A cleaning robot's right wheel hangs on a swing arm that is also its gear case. This part closes the case and carries the arm's outer pivot.

Datum: the wheel's axis, with z = 0 on the case's wheel-side face; z outward, x toward the pivot, y up (mm).

- Case rim at z 16.5: radius 19.1 round x 0 and x 40.6, 14.4 round x 60.9
- Posts for 2.2 mm screws at (10.15, ±17.6) and (53.5, ±15.6)
- Axle end: 4.95 diameter, z 15.7 to 18; 82 rpm, 45 N at peak
- Gears end at z 15.7 (x 0), 15.8 (x 20.3) and 11.3 (x 40.6); the last two run on 2 mm pins ending at z 18.8
- Pivot at x 60.9, 25° swing: a chassis wall, z 21.4 to 23.4, has a 7.2 wide slot, open upward
- Spring, 15 N toward −x, hooked at (59.9, 30), z 17.5
- Dust and hair; 30,000 a year

This cover has two bearings to provide, so I mould it in acetal and let the axle and the chassis run directly on it.

The axle's end turns in a 5.15 mm hole. About 1.6 mm of its length bears, so 45 N gives 45/(4.95 × 1.6) = 5.7 MPa, in short peaks at a slow 82 rpm.

At the pivot a 7 mm trunnion lies in the slot with 0.2 mm of play. Its 4 mm core leaves an even 1.5 mm wall. A 10 mm ring behind it stops about 0.2 mm short of the chassis wall and limits side play.

Inside, bosses reach to within 0.2 to 0.3 mm of the gears and keep them in place. Blind 2.05 mm holes hold the pins.

The 2 mm plate grows a lug up to the spring's hook. At its 9 mm wide neck, 15 N on an 8 mm lever makes under 5 MPa, low enough for a lasting load.

The model, in OpenSCAD:

```openscad
// Right gear cover.

$fn = 96;
eps = 0.01;

WALL = 2;
DRAFT = 0.55;
SMALL_CLEAR = 2.5;
SMALL_BOSS = 5;
MODULE = 0.7;
PINION = 12;
GEAR = 46;
STAGE = MODULE * (PINION + GEAR) / 2;
ARM = 3 * STAGE;
CASE_H = 16.5;
GEAR_Z = [2.6, 7.1, 11.7];
PIN_Z = 0.8;
AXLE_PIVOT = 4.95;
CASE_SCREWS = [[STAGE / 2, 17.6], [STAGE / 2, -17.6], [53.5, 15.6], [53.5, -15.6]];
TUBE_D = 29.2;
LUG = 30;
TRUNNION_D = 7;
TRUNNION_BORE = 4;
TRUNNION_END = CASE_H + 7;


module discs(d, centres = [[0, 0]]) {
    for (c = centres) translate(c) circle(d = d);
}

module pad(z0, z1) {
    translate([0, 0, z0]) linear_extrude(z1 - z0) children();
}

module holes(d, centres, z0, z1) {
    pad(z0, z1) discs(d, centres);
}

module case_outline(grow = 0) {
    hull($fn = 192) {
        circle(17.3 + grow);
        translate([2 * STAGE, 0]) circle(17.3 + grow);
        translate([ARM, 0]) circle(TUBE_D / 2 - WALL + grow);
    }
}

module lug() {
    offset(r = 3) offset(delta = -3)
        polygon([
            [ARM - 10, 10], [ARM + 6, 10],
            [ARM + 4, LUG + 4], [ARM - 4, LUG + 4], [ARM - 4, 22]
        ]);
}

// boss that narrows downwards by the draft
module drafted_boss(d, z0, z1) {
    translate([0, 0, z1])
        cylinder(h = z0 - z1, r1 = d / 2 - (z0 - z1) * tan(DRAFT), r2 = d / 2);
}


difference() {
    union() {
        pad(CASE_H, CASE_H + WALL) {
            case_outline(WALL);
            discs(SMALL_BOSS + 0.4, CASE_SCREWS);
            lug();
        }
        translate([2 * STAGE, 0, 0]) drafted_boss(5.5, CASE_H, GEAR_Z[0] + 8.9);
        pad(GEAR_Z[1] + 8.9, CASE_H + WALL / 2) {
            discs(5.5, [[STAGE, 0]]);
            discs(10);
        }
        pad(CASE_H + WALL / 2, CASE_H + 4.7) discs(10, [[ARM, 0]]);  // thrust ring
        pad(CASE_H + WALL, TRUNNION_END) discs(TRUNNION_D, [[ARM, 0]]);  // trunnion: it takes the spring's pull into the slotted chassis wall
        pad(CASE_H + WALL / 2, CASE_H + WALL + 1.7) discs(5, [[STAGE, 0], [2 * STAGE, 0]]);
    }
    holes(TRUNNION_BORE, [[ARM, 0]], CASE_H + WALL, TRUNNION_END + eps);
    holes(2.05, [[STAGE, 0], [2 * STAGE, 0]], 0, PIN_Z + 18.2);
    holes(AXLE_PIVOT + 0.2, [[0, 0]], 0, CASE_H + WALL + eps);
    holes(SMALL_CLEAR, [each CASE_SCREWS, [ARM - 1, LUG]], CASE_H - eps, CASE_H + WALL + eps);
}
```
